In a flooded gear motor for a pool robot, this piece collects the torque of the last three planet gears and hands it to the propeller shaft. Measured inward from the housing's outer face, it runs in a bore 7.7 mm across at z = 0 that widens by 0.6 degrees a side to z = 7.8 mm; beyond lies a room 16 mm across, where the planets (3 mm wide, bores 2.2 mm) turn at 5.4 mm radius from z = 9.6 mm and the next carrier's plate begins at z = 12.8 mm; its sun gear, 5.5 mm across, reaches out between the planets to z = 9.6 mm. The shaft, a 4.8 mm cross with 1.8 mm ribs, is pushed 7.8 mm deep by hand and must stay put under 0.09 N of thrust either way; speed is 400 rpm, stall torque 0.11 N·m, and 20,000 a year are needed.

Everything here slides on wet plastic, so I mould the carrier in acetal, as one piece with its pins and journal.

The journal is 7.6 mm across at its outer end and follows the bore's taper, so the play is 0.1 mm along its whole length. The long fit takes the propeller's tilt before the teeth do. At 400 rpm it slides at 0.16 m/s, which needs no separate bush.

A 14.6 mm plate, 1.6 mm thick, forms the shoulder that bears on the housing when the propeller pulls outward. Three 2 mm pins stand on it, 3 mm long. At stall each takes 0.11 / (3 x 0.0054) = 6.8 N and bends at about 13 MPa.

The cross socket is 7.8 mm deep and leaves about 1.4 mm of wall at the ribs' tips. Only four small crush ribs near its floor grip the shaft, so hand force will seat it. The rest is a close fit that carries the torque.

CAD program (CadQuery, mm):

```python
"""Output carrier. Runs in the housing's bore; its cross socket takes the propeller shaft.

Here z = 0 is the plate's outer face, 7.9 mm inward of the housing's outer face; z points inward.
"""

import math
import cadquery as cq

PITCH = 8
PLAY = 0.2  # between neighbours on the grid, and in running fits
BEAM = PITCH - PLAY
AXLE_D, AXLE_RIB, AXLE_CHAMFER = 4.8, 1.8, 0.7
CROSS_PLAY, CROSS_LAND = 0.04, 2.8  # the cross socket is this much wider than its shaft, for twice this length from its floor
CRUSH, CRUSH_RIB_W, CRUSH_RIB_L = 0.08, 0.4, 2  # only its four short crush ribs grip, so an axle slides to a push of 20 to 30 N
LEAD_IN = 0.3
DRAFT = 0.6
SLOPE = math.tan(math.radians(DRAFT))
MOTOR_NOSE = BEAM
MODULE = 0.4
SUN_TEETH = 12
PLANET_TEETH = 15
PLANETS = 3
ORBIT_R = MODULE * (SUN_TEETH + PLANET_TEETH) / 2
GEAR_W, GEAR_PIN_D, GEAR_FLOAT = 3, 2, 0.1
CARRIER_D = 14.6
OUTPUT_D = 7.6
OUTPUT_PLATE = 1.6
SOCKET_DEPTH = 7.8
OUTPUT_AT = MOTOR_NOSE + GEAR_FLOAT


def cross(less=0.0, z=0.0):
    """Section of the kit's cross axle."""
    r = (AXLE_D - less) / 2
    w = (AXLE_RIB - less) / 2
    end = math.sqrt(r**2 - w**2)
    return (
        cq.Workplane("XY", origin=(0, 0, z))
        .moveTo(end, -w)
        .threePointArc((r, 0), (end, w))
        .lineTo(w, w)
        .lineTo(w, end)
        .threePointArc((0, r), (-w, end))
        .lineTo(-w, w)
        .lineTo(-end, w)
        .threePointArc((-r, 0), (-end, -w))
        .lineTo(-w, -w)
        .lineTo(-w, -end)
        .threePointArc((0, -r), (w, -end))
        .lineTo(w, -w)
        .close()
    )


def ribbed_cross(depth):
    """The kit's cross hole where it grips, with a crush rib at the end of each arm."""
    ribs = (
        cq.Workplane("XY")
        .rect(2 * AXLE_D, CRUSH_RIB_W)
        .extrude(depth)
        .union(cq.Workplane("XY").rect(CRUSH_RIB_W, 2 * AXLE_D).extrude(depth))
        .cut(cq.Workplane("XY").circle((AXLE_D - CRUSH) / 2).extrude(depth))
    )
    return cross(-CROSS_PLAY).extrude(depth).cut(ribs)


def cross_socket(depth, land=2 * CROSS_LAND):
    """What a blind cross hole takes out of a piece, from its mouth at z = 0 up: a lead-in, draft, and a straight land with the ribs at its floor."""
    drafted = depth - land
    mouth = cross(-CROSS_PLAY - 3 * SLOPE * drafted).val()
    draft = cq.Solid.makeLoft([mouth, cross(-CROSS_PLAY, drafted).val()], True)
    lead_in = cq.Solid.makeCone(AXLE_D / 2 + 0.2, AXLE_D / 2 - 1.2, 2 * LEAD_IN)
    return (
        ribbed_cross(depth)
        .union(cross(-CROSS_PLAY).extrude(depth - CRUSH_RIB_L - AXLE_CHAMFER))
        .union(cq.Workplane(obj=draft))
        .union(cq.Workplane(obj=lead_in))
    )


def carrier(plate):
    """A plate from z = 0 up, with the planets' pins on top."""
    pins = (
        cq.Workplane("XY", origin=(0, 0, plate))
        .polarArray(ORBIT_R, 0, 360, PLANETS)
        .circle(GEAR_PIN_D / 2)
        .extrude(GEAR_W)
    )
    return (
        cq.Workplane("XY")
        .circle(CARRIER_D / 2)
        .extrude(plate)
        .union(pins)
        .faces(">Z")
        .edges()
        .chamfer(LEAD_IN)
    )


output = (
    cq.Workplane(
        obj=cq.Solid.makeCone(
            OUTPUT_D / 2,
            OUTPUT_D / 2 + OUTPUT_AT * SLOPE,
            OUTPUT_AT,
            pnt=cq.Vector(0, 0, -OUTPUT_AT),
        )
    )
    .faces("<Z")
    .edges()
    .chamfer(LEAD_IN)
)

result = (
    carrier(OUTPUT_PLATE)
    .union(output)
    .cut(cross_socket(SOCKET_DEPTH).translate((0, 0, -OUTPUT_AT)))
)
```
